A status lamp sits inside the tail of a drone, and the pilot must see it from behind. Design the window for it; we build 3,000 drones a year.

The opening is a regular hexagon, 26.5 mm across corners, with two corners level. The body's two covers meet at its centre line, so each has half of it. Their wall is 2.4 mm thick and leans inward from that line, by 1 degree in the upper cover and 1.5 in the lower. The window is put in from above while the upper cover is off, and is bonded to the lower one. It should finish level with the wall's outer face.

Behind the wall, 20 mm is free for the full width of the tail's flat, 48 mm, and 18 mm above and below the centre. There is no load beyond handling. It sees sun, rain and chemical mist.

Clear polycarbonate, injection moulded, gives a tough window in one piece. It must be a UV-stabilised grade, for the plain one yellows and turns brittle in the sun. Solvents in the mist can craze polycarbonate, so bonded samples must still be tried with the chemicals in use.

The raised hexagon is 26 mm across corners, which leaves 0.25 mm at each corner of the opening. Behind it a flange 34 mm across corners and 1.6 mm thick laps the wall's inside by about 3 mm. The flange gives the glue its area, covers the joint between the covers, and keeps the window from being pushed out.

The hexagon stands 2.85 mm above the flange. With a 2.4 mm wall that leaves 0.45 mm for glue and for the wall's lean, which takes 0.4 mm of it at the flange's lower edge. The face finishes level with the outside at the centre line; the lean leaves it 0.2 mm proud at the top and 0.3 mm at the bottom, which does no harm. The back is hollowed out, so the front is 1.8 mm thick and close to the flange's thickness; a solid block would be 4.45 mm thick and would sink as it cools. All sides taper 2 or 3 degrees, so both mould halves draw cleanly from the flange.

The model, in CadQuery:

```python
"""Tail lens. z = 0 is the flange's front face, 2.85 mm inside the wall's outer face; z points out of the tail."""

import cadquery as cq

SHELL_WALL = 2.4
TAIL_Y = 172
LENS_R, LENS_FLANGE_R, LENS_FLANGE = 13, 17, 1.6  # hexagonal tail window
LENS_Y = TAIL_Y - SHELL_WALL - 0.45  # the flange's front face; like TAIL_Y, the wall's outer face, it is measured from the drone's middle

flange = cq.Workplane("XY").polygon(6, 2 * LENS_FLANGE_R).extrude(-LENS_FLANGE, taper=2)
window = cq.Workplane("XY").polygon(6, 2 * LENS_R).extrude(TAIL_Y - LENS_Y, taper=2)
pocket = (
    cq.Workplane("XY")
    .workplane(offset=-LENS_FLANGE)
    .polygon(6, 2 * (LENS_R - 2.2))
    .extrude(TAIL_Y - LENS_Y - 0.2, taper=3)
)

result = flange.union(window).cut(pocket)
```
